A pool cleaner's handle has to stand up by itself under water. For that, each of its two hollow heads needs at least 1.4 N of lift, down to 2.5 m depth, for years. The heads flood, so the lift must come from what we put inside.

Heights are above the handle's pivot; distances across are from the machine's middle plane. The hollow is 30 mm wide (fore and aft) at 170 mm height and 74 mm at 209 mm, and closes at 238 mm. Its inner wall slopes from 119 mm across at the bottom to 94 mm at 213 mm height. Along its middle, the outer cover's inside falls from 195 mm at 192 mm height to 169 mm at 237 mm. It is flat there over a width of 12 mm at the lower height and 47 mm at the upper; beyond the flat it comes 1 mm closer to the middle plane for every 2 mm fore or aft. Two screw posts, up to 13 mm thick, cross the hollow at 220 mm height, 27 mm fore and aft of its middle.

The cover closes over it. Nothing may rattle or need glue. 40,000 a year.

A hollow float would lose all its lift through one crack, so I use a solid block of closed-cell foam. At 0.15 g/cm³ it is firm enough for 2.5 m of water. The block has about 0.19 litres and lifts 0.19 × 0.85 × 9.81 = 1.6 N.

Its outline follows the head: 22 mm wide at the bottom, 66 mm at 209 mm height. Above that it steps in to 39 mm and passes between the two screw posts with about 1 mm to spare on each side. The posts and the head's walls place it and the shut cover holds it, so it needs no fastening.

Across the machine it runs from 100 to 175 mm. The inner side is cut to the sloping wall with 0.1 mm of play. If the top of the outer side ended 0.2 mm short of the cover, nothing would press on the block: with that play, and the 1 mm at each post, it could knock about in the head, which the brief forbids. So the top of its outer side reaches 1.5 mm past the cover's inside, and the shut cover squeezes the foam against the sloping wall. The two slopes are parallel, so the block isn't pushed along the wall, and friction keeps it off the posts. Less the play, the squeeze is 1.4 mm on 77 mm of foam, about 2%, which costs next to no lift. One degree of draft lets the block leave its mould.

The part in build123d (millimetres):

```python
"""Handle float."""

import math
from build123d import *

WALL = 2.3  # of the head and its cover
SQUEEZE = 1.5  # by the shut cover, on the top of the outer side
BOW_HALF = [(189.7, -30, 0), (189.6, 85, 300), (183, 140, 40), (150, 160, 40), (119, 166, 6), (92, 213, 10), (91, 260, 0)]
ARM_ROOF = [(-16, 7, 206), (-7, 7, 212.5), (45, 7, 213), (105, 7, 209), (163, 7, 202), (192, 6, 198), (246, 27, 167)]  # z, half of the flat, y
ARM_SLOPE = 0.5
ALONG = {"x": lambda a, b, c: Vector(c, a, b), "y": lambda a, b, c: Vector(a, c, b), "z": lambda a, b, c: Vector(a, b, c)}


def tan(degrees):
    return math.tan(math.radians(degrees))


def whole(half):
    """An outline from its half, mirrored in the first coordinate."""
    return half + [(-a, b, r) for a, b, r in half[::-1] if a]


def oblong(a0, a1, b0, b1, r=0):
    return [(a0, b0, r), (a1, b0, r), (a1, b1, r), (a0, b1, r)]


def legs(corners):
    """Each corner with its radius and the directions in and out."""
    points = [Vector(a, b) for a, b, _ in corners]
    return [(p, c[2], (p - before).normalized(), (after - p).normalized()) for c, before, p, after in zip(corners, points[-1:] + points, points, points[1:] + points)]


def inset(corners, by):
    """The outline moved inward."""
    hand = math.copysign(1, sum(p[0] * q[1] - q[0] * p[1] for p, q in zip(corners, corners[1:] + corners)))
    moved = []
    for p, r, u, v in legs(corners):
        p += Vector(-u.Y - v.Y, u.X + v.X) * (hand * by / (1 + u.dot(v)))
        moved.append((p.X, p.Y, r and max(r - by * math.copysign(1, hand * u.cross(v).Z), 0.3)))
    return moved


def outline(corners, along, at):
    """The rounded outline as a wire, square to an axis."""
    place, bends, edges = lambda p: ALONG[along](p.X, p.Y, at), [], []
    for p, r, u, v in legs(corners):
        half = math.acos(min(u.dot(v), 1)) / 2
        bends.append([p - u * r * math.tan(half), p + (v - u).normalized() * r * (1 / math.cos(half) - 1), p + v * r * math.tan(half)] if r else [p])
    for bend, following in zip(bends, bends[1:] + bends):
        if len(bend) > 1:
            edges.append(Edge.make_three_point_arc(*map(place, bend)))
        edges.append(Edge.make_line(place(bend[-1]), place(following[0])))
    return Wire(edges)


def lofted(along, *sections):
    """A solid with straight sides through sections (place, corners)."""
    return Solid.make_loft([outline(corners, along, at) for at, corners in sections], ruled=True)


def prism(corners, along, start, end, draft=0):
    """The outline extruded; with draft it shrinks toward the end."""
    if draft:
        return lofted(along, (start, corners), (end, inset(corners, abs(end - start) * tan(draft))))
    return Solid.extrude(Face(outline(corners, along, start)), ALONG[along](0, 0, end - start))


def bow(depth):
    """The opening between the arms."""
    corners = inset(whole(BOW_HALF), -depth)
    wide = inset(corners, -50 * tan(1.5))
    return lofted("x", (-50, wide), (0, corners), (50, wide))


def arm_roof(depth):
    return lofted("z", *[(z, whole([(55, 100, 0), (55, y - depth * 1.15 - (55 - flat) * ARM_SLOPE, 0), (flat, y - depth * 1.15, 0)])) for z, flat, y in ARM_ROOF])


with BuildPart() as foam:
    add(prism(whole([(11, 170, 2), (33, 209, 2), (19.5, 210, 2), (19.5, 237.5, 3)]), "y", 175, 96, 1))
    add([bow(WALL + 0.1), prism(oblong(-60, 60, 160, 250), "y", 80, 200) - arm_roof(WALL - SQUEEZE)], mode=Mode.SUBTRACT)

result = foam.part
```
